A pump motor is bought as loose stator and rotor, and we need the piece that joins the rotor to our shaft. It runs dry inside a sealed can.

The rotor is a steel ring with magnets: bore 51 mm, outside 61.8 mm, 17 mm long, 120 g. Only 0.6 mm of air separates it from the stator. The shaft is stainless, with a knurled seat of 14.03 mm above a shoulder of 15.9 mm. Taking that shoulder as zero, the rotor must sit from 3 to 20 mm, and it should find this height without a gauge. Nothing may stand above 20 mm.

Torque is 0.7 N m in service and 1.4 N m at peak, at 2,800 rpm. The motor may warm up by some 40 degrees. 1,000 pieces a year.

The 0.6 mm air gap governs this part: bore and rotor seat must share one axis. Both are turned in one chucking.

The bore is 14 mm, pressed onto the 14.03 mm seat down to the shaft's shoulder. The rotor is glued on a seat of 50.96 mm, which leaves 0.02 mm all round for the adhesive. A collar of 56 mm, 3 mm thick, stops it at the right height.

The loads are small. At 1.4 N m the glue carries 0.02 MPa, and the press fit 200 N at the shaft's surface.

The piece is solid between the two seats. In aluminium it weighs about 105 g, in steel it would be 300. It is dry in there, so corrosion doesn't forbid it. Aluminium grows more than the shaft when warm, but over 40 degrees that takes only 0.004 of the 0.03 mm interference.

The model, in FreeCAD:

```python
"""Rotor hub. The shaft's shoulder, zero in the brief, lies at z = 144 here."""

import FreeCAD as App
import Part
from FreeCAD import Vector

STATOR_L = 13
STATOR_Z = 149
ROTOR_BORE = 51
HUB_SEAT_D = 14


def turned(profile):
    """The (r, z) profile revolved about Z."""
    points = [Vector(r, 0, z) for r, z in profile]
    face = Part.Face(Part.makePolygon(points + points[:1]))
    return face.revolve(Vector(0, 0, 0), Vector(0, 0, 1), 360)


HUB_Z, HUB_COLLAR_D = (STATOR_Z - 5, STATOR_Z + STATOR_L + 2), 56

(low, high), bore, r, ledge = HUB_Z, HUB_SEAT_D / 2, ROTOR_BORE / 2 - 0.02, STATOR_Z - 2

result = turned([(bore + 0.4, low), (HUB_COLLAR_D / 2, low), (HUB_COLLAR_D / 2, ledge), (r, ledge), (r, high - 0.5), (r - 0.5, high), (bore + 0.4, high), (bore, high - 0.4), (bore, low + 0.4)])
Part.show(result)
```
